A thumb presses this piece to unlatch a rack cover: it rocks on a pivot and pushes a bolt sideways. Datum: the pivot's axis; x outboard, z square to the cover's face, which slopes 12°.

- Window: 22 × 31.6 mm, centred at x −16, face at z 5, wall 2 thick. Corners R2.5 inboard, R5 outboard. Pad flush.
- Pivot: two cheeks 1.2 thick at y ±9.2, with slots 3.3 wide, open to the rear.
- Rest stop: a rib across the cover at x −28.2, its underside at z 1.
- Bolt: a well 3.3 × 2.8 mm, centred at x 1.4, z −15.5 at rest. Move it 3.8 mm outboard in a 14° swing.
- Return spring: 8 mm outside, 0.7 wire, 13 long at rest, centred at x −16. It pushes with 5.4 N, rising to 9.7.
- Thumb force up to 15 N; UL 94 V-0; straight-opening tools.
- 100,000 a year.

Pad, pivot and finger can be one straight-pull moulding, in PC-ABS V0. It is painted to match the cover, with pins and finger masked.

The pad is 20.4 × 30.4 mm, leaving gaps of 0.6 mm, and 1 mm at the outboard edge. It is cored from behind to a 2 mm roof and a skirt of about 1.6 mm, since a solid block would sink. A lip on the inboard edge meets the rest rib and sets the pad flush.

The pin, 3 mm across and 22 long, passes through both cheeks. The neck between them is 16.8 mm wide, with 0.2 mm a side, and keeps the pad central.

The finger's round tip, 3 mm across, sits 15.6 mm from the pivot: 2 × 15.6 × sin 7° = 3.8 mm of travel. It leans 5°, so on the 12° slope it swings evenly about the depth axis. A 6.2 mm spigot centres the spring, whose bore is 6.6.

The part in CadQuery (millimetres):

```python
"""Button. A rocker about its own Y axis; the pad faces +Z."""

from math import radians, sin, cos, tan
import cadquery as cq

SLOPE = 12
EDGE_R = 0.5
WALL = 2
ROOT_R = 0.3
DRAFT = 1
WINDOW_U, WINDOW_L, WINDOW_W, INNER_R, OUTER_R = 30, 22, 31.6, 2.5, 5
GAP, OUTER_GAP = 0.6, 1
PIVOT_U = 46
PIVOT_DEPTH = 5
PIN_D = 3
PIN_L = 22
SKIRT, LIP, FLANGE, NECK_W = 1.6, 2.5, 0.6, 16.8
FINGER_L, FINGER_R, FINGER_T, FINGER_TAPER = 15.6, 1.5, 2.6, 8
STROKE = 14  # degrees
SPIGOT_D = 6.2
SPIGOT_BORE = 3.8
SPIGOT_L = 2.5
PAD_X, PAD_BACK = WINDOW_U - PIVOT_U, PIVOT_DEPTH - WALL
FINGER_LEAN = SLOPE - STROKE / 2  # the finger hangs plumb at half stroke
FROM_LEFT = (False, True, True)


def drafted(section, root, tip):
    """A section drawn up from the height root to the height tip, narrowing by its draft."""
    return (
        cq.Workplane("XY", origin=(PAD_X, 0, root))
        .placeSketch(section)
        .extrude(tip - root, taper=DRAFT)
    )


def blade(profile, width):
    """A profile in the XZ plane, drawn to a width that narrows below z = 0."""
    top, bottom = WALL, -(FINGER_L + 2 * FINGER_R)
    y_top = width / 2 + top * tan(radians(DRAFT))
    y_bottom = width / 2 + bottom * tan(radians(DRAFT))
    wedge = (
        cq.Workplane("YZ")
        .polyline([(-y_bottom, bottom), (y_bottom, bottom), (y_top, top), (-y_top, top)])
        .close()
        .extrude(FINGER_L, both=True)
    )
    return cq.Workplane("XZ").placeSketch(profile).extrude(width, both=True).intersect(wedge)


def button_outline(gap, outer_gap):
    """The window's outline, drawn in by a gap."""
    return (
        cq.Sketch()
        .push([((gap - outer_gap) / 2, 0)])
        .rect(WINDOW_L - gap - outer_gap, WINDOW_W - 2 * gap)
        .reset()
        .vertices(">X")
        .fillet(OUTER_R - gap)
        .reset()
        .vertices("<X")
        .fillet(max(INNER_R - gap, EDGE_R))
        .reset()
    )


# finger with a round tip
lean = radians(FINGER_LEAN)
root = FINGER_R + FINGER_L * tan(radians(FINGER_TAPER))
finger = (
    cq.Sketch()
    .arc((FINGER_L * sin(lean), -FINGER_L * cos(lean)), FINGER_R, 0.0, 360.0)
    .segment((-root, -WALL / 4), (root, -WALL / 4))
    .segment((root, WALL / 4), (-root, WALL / 4))
    .hull()
)
button = blade(finger, FINGER_T)

# flange, stop lip, neck and pivot pin
flange = (
    cq.Workplane("XY", origin=(PAD_X - WINDOW_L / 2 - LIP, 0, 0))
    .box(LIP + WINDOW_L + FLANGE, WINDOW_W + 2 * FLANGE, WALL, centered=FROM_LEFT)
    .edges("|Z")
    .fillet(INNER_R)
)
neck = cq.Workplane("XY", origin=(PAD_X, 0, 0)).box(
    root + FLANGE - PAD_X, NECK_W, WALL, centered=FROM_LEFT
)
pin = cq.Workplane("XZ").circle(PIN_D / 2).extrude(PIN_L / 2, both=True)
button = button.union(flange.union(neck)).union(pin)

# pad, cored from behind
pad = (
    drafted(button_outline(GAP, OUTER_GAP), WALL / 2, PIVOT_DEPTH)
    .faces(">Z")
    .edges()
    .fillet(EDGE_R)
)
core = (
    drafted(button_outline(GAP + SKIRT, OUTER_GAP + SKIRT), -WALL / 2, PAD_BACK)
    .faces(">Z")
    .edges()
    .fillet(ROOT_R)
)
button = button.union(pad).cut(core)

# spring spigot
spigot = (
    cq.Workplane("XY", origin=(PAD_X, 0, PAD_BACK))
    .circle(SPIGOT_D / 2)
    .circle(SPIGOT_BORE / 2)
    .extrude(-SPIGOT_L)
)

result = button.union(spigot)
```
